On a tape robot's turning platform, this carriage pushes a cartridge out 126 mm and pulls it back; 4,000 a year. From the platform's pivot and its plate's top face (x toward the slot), two 4 mm ground rods run along x at y ±30, z 3.8, between posts whose inner faces are at x −84 and 88. With the carriage home, the cartridge's rear edge is at x −20, 105.4 mm wide and its underside at z 7.5. A gear motor rides along, shaft down at x −45, y 10, seated at z 13.5 on two 5 mm dowels at x −39, y −2 and 22; its pinion, of 7 mm pitch radius, gives 21 N on a rack at y 17. A sprung gripper lever pivots at x −40, y 46 and pulls with up to 13 N at y 51. A barcode reader and a cartridge sensor also ride on it. A ribbon cable from the platform serves them and the motor, and a home sensor on the platform, at x −55, y −39, looks toward +x for a flag on the carriage.

The carriage must not jam, because the hook pulls 34 mm to the side of the rack. I make it of acetal, which slides on ground steel without grease, and give one rod two lugs 42.5 mm apart. The 13 N pull then loads each lug with 13 x 34 / 42.5 = 10 N; at a friction of 0.2 that adds 4 N, and the teeth's sideways push another 1 N, so the motor needs about 18 of its 21 N.

Those two bores are 4.1 mm and are drilled in line after moulding. The third lug, on the other rod, has a 4.5 mm bore and only keeps the carriage level, so the rods can't fight each other.

The same lugs are the end stops: the rear one meets its post at home, the front one after 126 mm. A plate 2.5 mm thick carries the motor's bosses, the lever's pivot and its stops, and the sensors' seats. An upright wall 40 mm wide pushes the cartridge at its middle.

CAD program (CadQuery, mm):

```python
"""Slider. z = 0 lies 11 mm below the top face of the platform's plate; x and y start at its pivot."""

import cadquery as cq

PILOT = 2.3
SMALL_PILOT = 1.8
AISLE = 106
DECK = 18.5
MODULE = 1
PINION_Z = 14
PINION_R = MODULE * PINION_Z / 2
MOTOR_HOLES = [(-12, 6), (12, 6)]
DOWEL = (5, 1.2)
SHAFT_L = 13
PLAY = 0.3
PLUNGE_SHAFT = (-45, 10)
PLUNGE_SEAT = 11.5 + SHAFT_L
TABLE_ENDS = (-88, 92)
ROD_D = 4
ROD_Y = 30
ROD_Z = 14.8
POST = 4
LUG = 3.5
PUSH_X, SLIDER_Z = -20, (19, 21.5)
STROKE = AISLE - PUSH_X
PIVOT_D, LEVER_T, LEVER_LIFT, STOP_D, STOP_AT = 6.5, 3, 1, 3, (4, -12.5)
FINGER_AT = (-40, 46)
FINGER_SWING = 36
FINGER_EYE = (0, -8.5)
SPRING_L = 19
EYE = 2.5
TAPE_SENSOR = (-31.5, 24)
READER_AT = (-28.5, -32.5)
READER_HOLES = (-14, 14)
SEAT_H = 2
SLIDER_POST = (-51, -49)
POST_TOP = 39


def plate(x0, x1, y0, y1, z0, z1, r):
    return (
        cq.Workplane("XY", origin=((x0 + x1) / 2, (y0 + y1) / 2, z0))
        .rect(x1 - x0, y1 - y0)
        .extrude(z1 - z0)
        .edges("|Z")
        .fillet(r)
    )


def pins(points, d, z0, z1, draft=0):
    """Round pins from the level z0 to z1; they narrow by the draft on the way."""
    return cq.Workplane("XY", origin=(0, 0, z0)).pushPoints(points).circle(d / 2).extrude(z1 - z0, taper=draft)


def bosses(body, points, d, pilot, root, top, through):
    """Screw bosses from the level root to top, cored from there to the level through."""
    return body.union(pins(points, d, root, top, 0.5)).cut(pins(points, pilot, top, through))


def motor_bosses(body, points, root, seat, through):
    """The motor's two hollow dowels stand in these and fix the mesh."""
    body = bosses(body, points, 7.6, PILOT, root, seat, through)
    return body.cut(pins(points, DOWEL[0] + 0.05, seat - DOWEL[1] - 0.2, seat))


def lever_seat(body, pivot, level, swing, anchor):
    """Pivot post, both stops and the spring's post for a lever with a stub toward -y."""
    x, y = pivot
    top = level + LEVER_LIFT + LEVER_T
    shut_stop = plate(
        x - STOP_AT[0] - STOP_D / 2,
        x - STOP_AT[0] + STOP_D / 2,
        y + STOP_AT[1] - 6.5,
        y + STOP_AT[1] + 1.5,
        level,
        top - 1,
        1,
    )  # bears the pull on the lever's hook
    opening_stop = (
        cq.Workplane("XY", origin=(x, y, level))
        .transformed(rotate=(0, 0, swing))
        .moveTo(*STOP_AT)
        .circle(STOP_D / 2)
        .extrude(top - 1 - level)
    )
    return (
        body.union(pins([pivot], PIVOT_D + 2, level, level + LEVER_LIFT))
        .union(pins([pivot], PIVOT_D, level, top + PLAY))
        .cut(pins([pivot], PILOT, level - 3, top + PLAY))
        .union(shut_stop)
        .union(opening_stop)
        .union(pins([(x + anchor[0], y + anchor[1])], STOP_D, level, top + 1, 0.5))
    )


FRONT_LUG, REAR_LUG = TABLE_ENDS[1] - POST - STROKE - LUG, TABLE_ENDS[0] + POST  # the lugs stop at the posts
LUGS = [(FRONT_LUG, ROD_Y, ROD_D + 0.1), (REAR_LUG, ROD_Y, ROD_D + 0.1), (FRONT_LUG, -ROD_Y, ROD_D + 0.5)]  # two guide; the third only keeps it level


def slider_moulding():
    under, top = SLIDER_Z
    body = plate(PLUNGE_SHAFT[0] - 11, PUSH_X, -52, 52, under, top, 1)
    body = body.union(plate(REAR_LUG, PLUNGE_SHAFT[0], ROD_Y - 6, ROD_Y + 12, under, top, 1))

    # pushes the cartridge
    body = body.union(
        cq.Workplane("XY", origin=(PUSH_X - 1.25, 0, top)).rect(2.5, 40).extrude(DECK + 16 - top, taper=0.5)
    )

    for x, y, bore in LUGS:
        flag = 7 if y < 0 else 0  # seen by the home sensor
        body = body.union(
            cq.Workplane("XY", origin=(x + LUG / 2, y - flag / 2, under))
            .rect(LUG, 8.6 + flag)
            .extrude(ROD_Z - 3.5 - under, taper=0.5)
        )

    body = body.cut(pins([PLUNGE_SHAFT], 2 * PINION_R + 3, under, top))
    motor_points = [(PLUNGE_SHAFT[0] + v, PLUNGE_SHAFT[1] - u) for u, v in MOTOR_HOLES]
    body = motor_bosses(body, motor_points, top, PLUNGE_SEAT, under)
    body = bosses(body, motor_points, 6, PILOT, under, under - 1.5, top)

    # its ribbon is tied to this
    body = body.union(
        cq.Workplane("XY", origin=(*SLIDER_POST, top)).rect(5, 2.4).extrude(POST_TOP - top, taper=0.5)
    )

    body = lever_seat(body, FINGER_AT, top, FINGER_SWING, (-EYE - SPRING_L - STOP_D / 2, FINGER_EYE[1]))
    sensor_points = [TAPE_SENSOR, *[(READER_AT[0], READER_AT[1] + y) for y in READER_HOLES]]
    return bosses(body, sensor_points, 5, SMALL_PILOT, top, top + SEAT_H, under)


result = slider_moulding()
for x, y, bore in LUGS:
    result = result.cut(cq.Workplane("YZ", origin=(x, y, ROD_Z)).circle(bore / 2).extrude(LUG))
```
